We need the seal that keeps paint from creeping back along a spray gun's needle. The needle is 3 mm, ground, and slides 3.2 mm at every pull of the trigger.

The seal sits in a 7 mm drilled hole. The datum is where the straight wall ends and the 118° drill point begins; a 3.3 mm paint hole opens in the middle of that floor.

From behind, a brass washer presses on it with 32 N from a spring. The washer is 6.9 mm across with a 3.2 mm bore, and its front has a 60° hollow cone, 4.8 mm wide at the mouth. Its front face should sit about 1.4 mm behind the datum when new, and must be free to move forward as the seal wears.

Solvent paints and thinner; paint pressure is only the height of the cup. 20,000 a year, plus spares.

PTFE stands up to every thinner and slides on steel without grease, so the packing is turned from PTFE rod. The shape is a simple ring with two cones.

The front has the drill's own 118° angle, so it beds on the floor of the hole as drilled. Its flat nose is 3.8 mm across, wider than the 3.3 mm paint hole, so it cannot be pushed into it. The body is 6.9 mm across, an easy fit in the 7 mm hole.

At the back a 60° cone tapers to a lip only 0.3 mm thick round the 3 mm bore. The washer's hollow cone slides over it and closes it on the needle.

The cone starts at 5.4 mm, wider than the washer's 4.8 mm mouth. The washer therefore stands 0.5 mm off the body when new. Over that gap the 60° cone closes the lip by 0.5 × tan 30° = 0.3 mm all round, and that is the wear it can take up with no adjustment.

CAD program (FreeCAD, mm):

```python
"""Packing. z = 0 is its flat nose, 0.96 mm in front of the datum (the end of the hole's straight wall); z runs back towards the washer."""

from math import radians, tan
import FreeCAD as App
import Part
from FreeCAD import Vector

POINT, CONE = tan(radians(31)), tan(radians(60))  # length of a 118 degree drill point and of a 60 degree cone for each mm of radius
NEEDLE_D = 3
PACKING_D = 7
SEAL_D = PACKING_D - 0.1
PACKING_NOSE = 3.8
PACKING_BODY = 1.8
LIP_ROOT = 2.7
LIP_R = 1.8
PACKING = [(PACKING_NOSE / 2, 0), (SEAL_D / 2, (SEAL_D - PACKING_NOSE) / 2 * POINT), (SEAL_D / 2, PACKING_BODY),
           (LIP_ROOT, PACKING_BODY), (LIP_R, PACKING_BODY + (LIP_ROOT - LIP_R) * CONE)]

# The bore is the inner side of the revolved profile
profile = [(NEEDLE_D / 2, PACKING[0][1]), *PACKING, (NEEDLE_D / 2, PACKING[-1][1])]
wire = Part.makePolygon([Vector(r, 0, z) for r, z in profile + profile[:1]])
result = Part.Face(wire).revolve(Vector(0, 0, 0), Vector(0, 0, 1), 360)
Part.show(result)
```
